This piece holds three 200 × 0.725 mm silicon wafers in a sputtering chamber and passes their heat and bias current to a flat aluminium table turning at 20 rpm, at 20 to 120 °C in vacuum. Wafer centres lie 178.5 mm from the table's axis at 90°, 210° and 330°; a wafer set down 1 mm aside must slide home at friction 0.6 and keep 0.3 to 1.5 mm of play, and three 8 mm lift pins, 2 mm astray, rise 120° apart on a 149 mm circle about each centre, one toward the axis. Countersunk M5×16 screws, needing 7 mm of thread, sit on 318 and 402 mm circles 18° either side of each wafer, at 30° and 150° on both and 270° on the larger, and at (0, 30.5), (±30.5, 0), (±30.5, −59), (±30.5, −118); hand-lifted, 7.5 kg at most, 60 a year.

Cones lock the piece to an aluminium table, so it must expand alike: bare 6061-T6, which also conducts heat and bias. Sixty a year suits milling from stretched plate.

- **Pockets:** 201 mm across. Heating by 100 K raises the play from 1.0 to 1.42 mm, inside the limit. A 0.9 mm upright wall stops the wafer; above it a bevel 20° from upright catches one 1.2 mm aside and releases it up to a friction of tan 35° = 0.70.
- **Thickness:** 10 mm, for 6.3 kg. Under the 3 mm pockets, 7 mm remains for the sunk screws.
- **Screw seats:** 2 mm below their face. Heads clear the wafers, and the top-face screws engage 16 − 8 = 8 mm.
- **Lift holes:** 14 mm, which covers pin error plus 0.53 mm of heat growth.
- **Rim:** a rebate 10 mm wide and 3 mm high gives a grip. It starts 3.5 mm outside the pocket walls, so no wafer lies over it.

The part in CadQuery (millimetres):

```python
"""Pallet."""

import math
import cadquery as cq

DISC_D = 585
THICK = 10
RIM_BREAK = 0.4
HOLE_BREAK = 0.2
REBATE_WIDTH, REBATE_HEIGHT = 10, 3  # under the rim, for fingertips or a plastic lever
WAFER_D = 200
POCKET_D = WAFER_D + 1
POCKET_DEPTH = 3  # the floor keeps concentric cutter tracks and is drawn flat
WALL_HEIGHT = 0.9  # upright and higher than a bowed wafer, it stops the wafer's edge
BEVEL_ANGLE = 20  # from upright: a wafer laid 1.2 aside slides home, even at a dry friction of 0.6
POCKET_CIRCLE = 357
POCKET_ANGLES = (90, 210, 330)
LIFT_D = 14
LIFT_CIRCLE = 149
LIFT_ANGLES = (60, 180, 300)
SCREW_D = 5.5
SEAT_D = 11.2
SEAT_ANGLE = 90
RECESS_D = 11.4
RECESS_DEPTH = 2
OUTER_CIRCLE = 402
INNER_CIRCLE = 318
SCREW_SPREAD = 18  # degrees either side of each pocket's radial line
OUTER_GAP_ANGLES = (30, 150, 270)
INNER_GAP_ANGLES = (30, 150)
U_WIDTH = 61
U_PITCH = 59
U_ROWS = 3
FLOOR = THICK - POCKET_DEPTH
FOOT_D = DISC_D - 2 * REBATE_WIDTH
BEVEL_HEIGHT = POCKET_DEPTH - WALL_HEIGHT
BEVEL_WIDTH = BEVEL_HEIGHT * math.tan(math.radians(BEVEL_ANGLE))


def on_circle(diameter, angle):
    a = math.radians(angle)
    return cq.Vector(diameter / 2 * math.cos(a), diameter / 2 * math.sin(a))


POCKETS = [on_circle(POCKET_CIRCLE, a) for a in POCKET_ANGLES]
LIFT_HOLES = [centre + on_circle(LIFT_CIRCLE, a + b)
              for centre, a in zip(POCKETS, POCKET_ANGLES) for b in LIFT_ANGLES]
POCKET_SCREWS = [on_circle(d, a + side * SCREW_SPREAD)
                 for a in POCKET_ANGLES for side in (-1, 1) for d in (INNER_CIRCLE, OUTER_CIRCLE)]
FACE_SCREWS = [
    *[on_circle(OUTER_CIRCLE, a) for a in OUTER_GAP_ANGLES],
    *[on_circle(INNER_CIRCLE, a) for a in INNER_GAP_ANGLES],
    cq.Vector(0, U_WIDTH / 2),
    *[cq.Vector(side * U_WIDTH / 2, -row * U_PITCH) for row in range(U_ROWS) for side in (-1, 1)],
]

top = cq.Workplane(origin=(0, 0, THICK))
floor = cq.Workplane(origin=(0, 0, FLOOR))

# Disc, rebated under the rim; its plain underside passes heat and bias to the table
foot = cq.Workplane().circle(FOOT_D / 2).extrude(REBATE_HEIGHT).edges("<Z").chamfer(RIM_BREAK)
pallet = (
    cq.Workplane(origin=(0, 0, REBATE_HEIGHT))
    .circle(DISC_D / 2)
    .extrude(THICK - REBATE_HEIGHT)
    .edges("%CIRCLE")
    .chamfer(RIM_BREAK)
    .union(foot)
)

# Wafer pockets: an upright wall under a steep lead-in bevel
bevel = cq.Solid.makeCone(POCKET_D / 2, POCKET_D / 2 + BEVEL_WIDTH, BEVEL_HEIGHT)
pallet = (
    pallet.copyWorkplane(top)
    .pushPoints(POCKETS)
    .circle(POCKET_D / 2)
    .cutBlind(-POCKET_DEPTH)
    .copyWorkplane(cq.Workplane(origin=(0, 0, THICK - BEVEL_HEIGHT)))
    .pushPoints(POCKETS)
    .eachpoint(lambda loc: bevel.moved(loc), combine="cut")
)

# Lift-pin holes
pallet = pallet.copyWorkplane(floor).pushPoints(LIFT_HOLES).hole(LIFT_D)

# Screw holes: a recess, and a countersink at its bottom
for face, screws in ((top, FACE_SCREWS), (floor, POCKET_SCREWS)):
    pallet = (
        pallet.copyWorkplane(face)
        .pushPoints(screws)
        .circle(RECESS_D / 2)
        .cutBlind(-RECESS_DEPTH)
        .copyWorkplane(face.workplane(offset=-RECESS_DEPTH))
        .pushPoints(screws)
        .cskHole(SCREW_D, SEAT_D, SEAT_ANGLE)
    )

# Both mouths of every hole are broken: burrs shed particles
result = (
    pallet.edges("%CIRCLE")
    .filter(lambda e: e.radius() < LIFT_D and round(e.Center().z, 3) in (0, FLOOR, THICK))
    .chamfer(HOLE_BREAK)
)
```
